- Close the electrics tray of an outdoor kart against splashing water and dust.
- Datum: middle of the tray's front edge; x across, y rearward.
- Tray rim: 172 mm across and 720 mm long.
- Foam seal on the rim: 3 mm thick. Side strips at |x| = 54 to 66; end strips 8 mm wide.
- Fixing points: M6 threads in the frame at x = ±72.5, y = 20 to 700 in steps of 136. Spacers 2 mm high and 12 mm across stand there on the rim.
- Cables rise past both ends: reach no more than 10 mm beyond the tray.
- Nothing is mounted on it, and it must come off for service.
- 50 a year.

With nothing mounted on it, the lid only has to press evenly on the foam. A flat sheet does that: 5052 aluminium, 2 mm thick, laser-cut and anodised. It needs no folds, so either face can go down.

Its outline follows the tray's rim, 172 x 720 mm, and covers the whole seal without reaching the cables. The corners have a 3 mm radius.

Twelve 6.6 mm holes match the frame's threads. They lie outside the side strips, so water that gets past a screw is still outside the seal.

The screws pull the lid down on the 2 mm spacers. That squeezes the 3 mm foam by a third and no more, however hard the fitter tightens.

CAD program (CadQuery, mm):

```python
"""Tray lid. The tray's front edge lies at y = 140, the lid's underside at z = 0."""

import cadquery as cq

SIDES = (1, -1)
CLEAR = {3: 3.4, 4: 4.5, 5: 5.5, 6: 6.6, 8: 9}
PROFILE = 40
STRUT = 105  # gap between the two frame rails that hold the M6 threads
RAIL_X = (STRUT + PROFILE) / 2
TRAY_Y = (140, 860)
TRAY_FLANGE = 172
LID_T = 2
TRAY_SCREWS = [(s * RAIL_X, TRAY_Y[0] + 20 + 136 * k) for s in SIDES for k in range(6)]

result = (
    cq.Workplane("XY")
    .center(0, sum(TRAY_Y) / 2)
    .rect(TRAY_FLANGE, TRAY_Y[1] - TRAY_Y[0])
    .extrude(LID_T)
    .edges("|Z")
    .fillet(3)
    .cut(cq.Workplane("XY").pushPoints(TRAY_SCREWS).circle(CLEAR[6] / 2).extrude(LID_T))
)
```
